One of these parts on each side of a square stainless sleeve holds the hinge bolt of a folding spray boom. Put the datum on the bolt's axis: the sleeve's flat side begins 8.5 mm behind it, runs back to 28.5 mm, and extends from 83 mm below to well above; the bolt is M6, and the 27.4 mm hinge barrel turns between the two parts, which stand 28 mm apart. A pull at the boom's tip loads each with about 220 N, directed away from the sleeve. Leads pass close by, so each may be 6 mm thick at most; it is exposed to crop sprays, and 400 are needed a year.

The bolt's axis lies clear of the sleeve, so the cheek is an ear that reaches forward from a long welded heel. I cut it from 3 mm 304, the same steel as the sleeve, tumble it, and passivate it after welding.

The heel runs from 11 mm above the axis to 55 mm below it and overlaps the sleeve's side by up to 16.5 mm, which leaves plenty of edge to weld. The front edge slopes back below the bolt, so metal stands out only where the bolt needs it.

The bolt's hole is 6.3 mm, with 7.8 mm of metal in front of it. The 220 N load could tear out only along two paths of that length: 220 / (2 x 7.8 x 3) = 5 MPa.

The part in FreeCAD (millimetres):

```python
"""Hinge cheek. About the bolt's axis, which is Z; the sleeve lies toward -X, and +Y is up on the boom."""

import math

import FreeCAD as App
import Part
from FreeCAD import Vector

PLATE = 3
MAST_D = 22
KNUCKLE_D = 16
KNUCKLE_BORE = 6.2
CHEEK_DROP = 55
HINGE_Y = (MAST_D + KNUCKLE_D) / 2
UP = Vector(0, 0, 1)


def rod(d, start, way, length):
    return Part.makeCylinder(d / 2, length, start, way)


def outline(points):
    """A face through corners (x, y, radius), anticlockwise."""
    corners = [Vector(x, y, 0) for x, y, radius in points]
    arcs = []
    for i, (x, y, radius) in enumerate(points):
        corner = corners[i]
        back = (corners[i - 1] - corner).normalize()
        ahead = (corners[(i + 1) % len(corners)] - corner).normalize()
        half = back.getAngle(ahead) / 2
        inward = (back + ahead).normalize()
        reach = radius / math.tan(half)
        middle = corner + inward * (radius / math.sin(half) - radius)
        arcs.append((corner + back * reach, middle, corner + ahead * reach))

    edges = []
    for i, (start, middle, end) in enumerate(arcs):
        edges.append(Part.Arc(start, middle, end).toShape())
        edges.append(Part.LineSegment(end, arcs[(i + 1) % len(arcs)][0]).toShape())
    return Part.Face(Part.Wire(edges))


heel, toe = -HINGE_Y - 6, 6 - HINGE_Y
profile = outline([(heel, -CHEEK_DROP, 3), (toe, -CHEEK_DROP, 3), (11, -6, 10), (11, 11, 10), (heel, 11, 3)])
part = profile.translated(Vector(0, 0, -PLATE / 2)).extrude(UP * PLATE)
part = part.cut(rod(KNUCKLE_BORE + 0.1, Vector(0, 0, -PLATE), UP, 2 * PLATE))

result = part
Part.show(result)
```
